Four TO-220 packages of a piezo amplifier give off 6.8 W together and must stay below 85 °C at their mounting face, in air of up to 60 °C drawn along y by a fan. The sink that cools them stands on a circuit board; z counts from the board's top and y from the sink's middle. The packages are 10.2 mm wide and reach z = 20.8, with M3 holes at z = 17.5, y = ±6 and ±18. Their screw heads stand 5.9 mm off the face. M3 screws come up through the 1.6 mm board at y = ±16, on a line 3 mm behind the mounting face. On the same line, an air barrier is held by an M3 screw in the rear end at z = 34. The cover's roof is at z = 53, and a second sink stands 80 mm to the side. The need is 600 a year.

With 25 K to spare, 6.8 W needs 6.8/25 = 0.27 W/K. A 6 mm spine carries eleven fins of 18 mm on its free side. On the mounting side the packages take the lower part, so five 16 mm fins fill the space above them, starting 8 mm over their tops. At 48 mm long the fins give 26,700 mm², so 10 W/m²K is enough. The 3.5 mm gaps keep the air path open, and laminar flow in them gives about 30.

All this is one constant section, so it is extruded in 6063-T6, sawn and anodised black. The fins are 1.3 mm thick with 1 mm root radii, which a die can hold.

The spine takes every M3 thread. The board and barrier threads are 6 mm deep in 8 mm holes, with 1.5 mm of metal each side. The package holes go right through the spine and come out between two fins. The top, at 49.3 mm, clears the roof by 3.7 mm.

CAD program (build123d, mm):

```python
"""Heat sink."""

from build123d import *

M3 = 3
M3_CORE = 2.5
SINK_L = 48
SPINE_T = 6
FIN_L = 18
FIN_T = 1.3
FIN_PITCH = 4.8
FINS = 11
UPPER_FINS, UPPER_FIN_L, FIN_ROOT_R, FIN_TIP_R = 5, 16, 1, 0.5
SINK_H = (FINS - 1) * FIN_PITCH + FIN_T
SINK_SCREW_YS, SINK_THREAD, SINK_DRILL = (-16, 16), 6, 8
SEAT_YS = (-18, -6, 6, 18)  # on a sink: P transistor, bias transistor, thermostat, N transistor
FET_HOLE_H = 17.5
BAFFLE_SCREW_H = 34
ON = (Align.CENTER, Align.CENTER, Align.MIN)


def facing(height, y=0):
    """A plane at this height and y that faces the rear, -y."""
    return Plane((0, y, height), x_dir=(1, 0, 0), z_dir=(0, -1, 0))


def sink_section():
    with BuildSketch() as section:
        Rectangle(SPINE_T, SINK_H, align=(Align.CENTER, Align.MIN))
        with Locations((SPINE_T / 2 + FIN_L / 2, SINK_H / 2)), GridLocations(0, FIN_PITCH, 1, FINS):
            Rectangle(FIN_L, FIN_T)
        with Locations([(-SPINE_T / 2 - UPPER_FIN_L / 2, SINK_H - FIN_T / 2 - i * FIN_PITCH) for i in range(UPPER_FINS)]):  # over the transistors
            Rectangle(UPPER_FIN_L, FIN_T)
        fillet([v for v in section.vertices() if abs(v.X) < SPINE_T and v.Y > FIN_ROOT_R], FIN_ROOT_R)
        fillet([v for v in section.vertices() if abs(v.X) > UPPER_FIN_L], FIN_TIP_R)
    return section.sketch


with BuildPart() as sink:
    with BuildSketch(Plane.XZ):
        add(sink_section())
    extrude(amount=SINK_L / 2, both=True)
    with Locations([(0, y) for y in SINK_SCREW_YS]):
        Cylinder(M3 / 2, SINK_THREAD, align=ON, mode=Mode.SUBTRACT)
        Cylinder(M3_CORE / 2, SINK_DRILL, align=ON, mode=Mode.SUBTRACT)
    with Locations(Plane.YZ), Locations([(y, FET_HOLE_H) for y in SEAT_YS]):
        Hole(M3 / 2)
    with Locations(facing(BAFFLE_SCREW_H, -SINK_L / 2)):
        CounterBoreHole(M3_CORE / 2, M3 / 2, SINK_THREAD, SINK_DRILL)

result = sink.part
```
